At the nose of a self-driving field machine, a level carrier on top of a guard tube holds the controls. The tube is 33.7 mm thick and lies across the machine; take x backward from its axis and y from the machine's middle. A 9 kg control box, 150 deep and 305 wide, stands at x -195 to -45, with M6 threads at x -160 and -80, y -292 and -72. Its 34 mm cable conduit drops at x -75, y -250. A lidar has M6 threads at x -160 and -120, y 110. A mast's 6 mm foot has holes at x 50 and 90, y 155 and 305. An upright plate for a power box meets the carrier at x -44, y 345 to 535. With the box, a lamp and a stop button it weighs 13 kg, centred at x -105, y 435, and hangs from the carrier alone: the tube ends at y 342. Behind the tube a hood lies just under 4 mm below the carrier. Five a year.

Everything here meets at one level, so a single flat plate does the job: 6 mm S235, laser-cut, drilled and welded along the top of the tube. It spans 298 x 865 mm, but its outline follows what it carries. It is deep in front under the control box and lidar, reaches back 108 mm only under the mast's foot, and steps in to x -44 to meet the power box's plate.

The control box overhangs the tube. At 3 g it weighs 265 N, 120 mm out, which bends a 305 mm wide strip with about 17 MPa. The power box asks more, because the tube ends short of it. At 3 g it and what it carries weigh 383 N, and they hang on a neck of the plate 144 mm wide at the tube's end. They pull 93 mm beyond that neck and 133 mm to the front of its middle, which bends it with about 41 MPa and twists it with about 30: 66 MPa together. S235 yields at 235 MPa, so 6 mm is enough.

Control box and lidar have threads of their own, so they get 6.6 mm clearance holes and are screwed from below. The mast's foot is screwed from above into four M6 threads. A 12 mm screw through 6 mm of foot ends flush with the plate's underside and can't touch the hood. A 36 mm hole passes the conduit.

The part in CadQuery (millimetres):

```python
"""Dash."""

import cadquery as cq

CLEAR = {3: 3.4, 4: 4.5, 5: 5.5, 6: 6.6, 8: 9, 10: 11, 12: 13.5, 16: 17.5, 20: 22}
GUARD_X = -2365
DASH_T = 6
MAST_TUBE = (70, 3)
MAST_POST = (50, 110, 5, 7.5)
MAST_Y = 230
MAST_X = -2355
MAST_POST_X = MAST_X + MAST_TUBE[0] / 2 + MAST_POST[0] / 2
MAST_FOOT_SCREWS = [(MAST_POST_X - GUARD_X + x, MAST_Y + y) for x in (-20, 20) for y in (-75, 75)]
PANEL = (-2560, -182)
CONTROL_SCREWS = [(PANEL[0] - GUARD_X + x, PANEL[1] + y) for x in (35, 115) for y in (-110, 110)]
LOOM_HOLE = (-2440 - GUARD_X, -250)  # through the box's floor and the dash
LIDAR, POWER_BOX = (-2505, 110), (-2490, 440)
DASH_SCREWS = [(LIDAR[0] - GUARD_X + x, LIDAR[1]) for x in (-20, 20)]
CONDUIT = 34


def make_dash():
    back, near, far = POWER_BOX[0] + 75 + DASH_T - GUARD_X, POWER_BOX[1] - 105, POWER_BOX[1] + 95
    plate = (
        cq.Workplane("XY")
        .polyline([
            (-190, -330), (15, -330), (15, MAST_Y - 95), (108, MAST_Y - 95), (108, MAST_Y + 95),
            (15, far), (back, far), (back, near), (-190, near),
        ])
        .close()
        .extrude(DASH_T)
    )
    # the corners at the back of the power box are sharp and tightly rounded
    plate = plate.edges("|Z").filter(lambda e: abs(e.Center().x - back) > 1).fillet(10)
    plate = plate.edges(cq.selectors.NearestToPointSelector((back, near, DASH_T / 2))).fillet(4)

    return (
        plate.faces(">Z").workplane(origin=(0, 0, 0))
        .pushPoints(MAST_FOOT_SCREWS).hole(6)
        .faces(">Z").workplane(origin=(0, 0, 0))
        .pushPoints(CONTROL_SCREWS + DASH_SCREWS).hole(CLEAR[6])
        .faces(">Z").workplane(origin=(0, 0, 0))
        .pushPoints([LOOM_HOLE]).hole(CONDUIT + 2)
    )


result = make_dash()
```
